- Connects a mower's cutting disc to its motor shaft. z is measured upward from the underside of the blades.
- Shaft: 8 mm, hanging down to z 11, with a 0.7 chamfer at its end. From z 19 up it has a flat 0.5 deep.
- Disc: its seat for the hub is at z 13, with a central bore of 14.1. Three M4 x 8 screws come from below through 3 mm of disc, on a 25 mm circle.
- Above: the motor's seal housing ends at z 29 and must not be touched.
- 2800 rpm; torque 0.2 N m rated, 0.3 peak, with electric braking. The disc sweeps 180 mm, so it must run true.
- It must come off the shaft for service, yet never drop.
- Wet grass and sap; 20,000 a year.

True running decides the process. Bore, spigot and disc face have to share one axis, so I turn the hub from 6061-T6 bar, then drill and tap it. Aluminium also keeps the spinning mass low and stands wet grass.

The bore is 8.02 for the 8 mm shaft, and its blind end lies at z 11, so the shaft's end is covered. The last 0.5 mm stays at the drill's 7.8, which the shaft's chamfer clears. A spigot 14 across centres the disc, and a flange 34 across and 6 thick squares it. The M4 threads go right through the flange; the screws use 5 mm of them.

A neck 18 across rises to z 27, 2 mm short of the seal housing. It holds an M4 set screw at z 23, which bears on the shaft's flat. At 0.3 N m its clamping has to hold 0.3 / 0.0035 = 86 N along the flat. The flat ends at z 19, so even a slightly loose screw meets its lower shoulder and holds the hub. That lasts only until the screw has backed out by the flat's depth, 0.5 / 0.7 = 0.7 of a turn, so it must be one with a locking patch.

The part in OpenSCAD (millimetres):

```openscad
// Hub. Sits on the blade motor's 8 mm shaft; z is measured upward from the underside of the blades.

$fn = 96;
eps = 0.01;

HUB_PCD = 25;
HUB_PILOT_D = 14;
HUB_D = 34;
HUB_NECK_D = 18;
// above the blades
HUB_NOSE_Z = 5;
HUB_FACE_Z = 13;
HUB_FLANGE_Z = 19;
HUB_TOP_Z = 27;
HUB_BORE_Z = 11;
SET_SCREW_Z = 23;
HUB_BORE = 8.02;
HUB_DRILL = 7.8;
HUB_CHAMFER = 0.5;

// A section (r, z) turned about z.
module turned(corners) {
    rotate_extrude() polygon(corners);
}

module hub() {
    difference() {
        turned([
            [0, HUB_NOSE_Z],
            [HUB_PILOT_D / 2 - HUB_CHAMFER, HUB_NOSE_Z],
            [HUB_PILOT_D / 2, HUB_NOSE_Z + HUB_CHAMFER],
            [HUB_PILOT_D / 2, HUB_FACE_Z],
            [HUB_D / 2, HUB_FACE_Z],
            [HUB_D / 2, HUB_FLANGE_Z],
            [HUB_NECK_D / 2, HUB_FLANGE_Z],
            [HUB_NECK_D / 2, HUB_TOP_Z - HUB_CHAMFER],
            [HUB_NECK_D / 2 - HUB_CHAMFER, HUB_TOP_Z],
            [HUB_BORE / 2 + HUB_CHAMFER, HUB_TOP_Z],
            [HUB_BORE / 2, HUB_TOP_Z - HUB_CHAMFER],
            [HUB_BORE / 2, HUB_BORE_Z + 0.5],
            [HUB_DRILL / 2, HUB_BORE_Z + 0.5],
            [HUB_DRILL / 2, HUB_BORE_Z],
            [0, HUB_BORE_Z]
        ]);

        // M4
        for (k = [0:2])
            rotate([0, 0, 20 + k * 120])
                translate([HUB_PCD / 2, 0, HUB_FACE_Z - eps])
                    cylinder(d = 4, h = HUB_FLANGE_Z - HUB_FACE_Z + 2 * eps);

        // M4 set screw
        translate([0, 0, SET_SCREW_Z])
            rotate([0, 90, 0])
                cylinder(r = 2, h = HUB_NECK_D);
    }
}

hub();
```
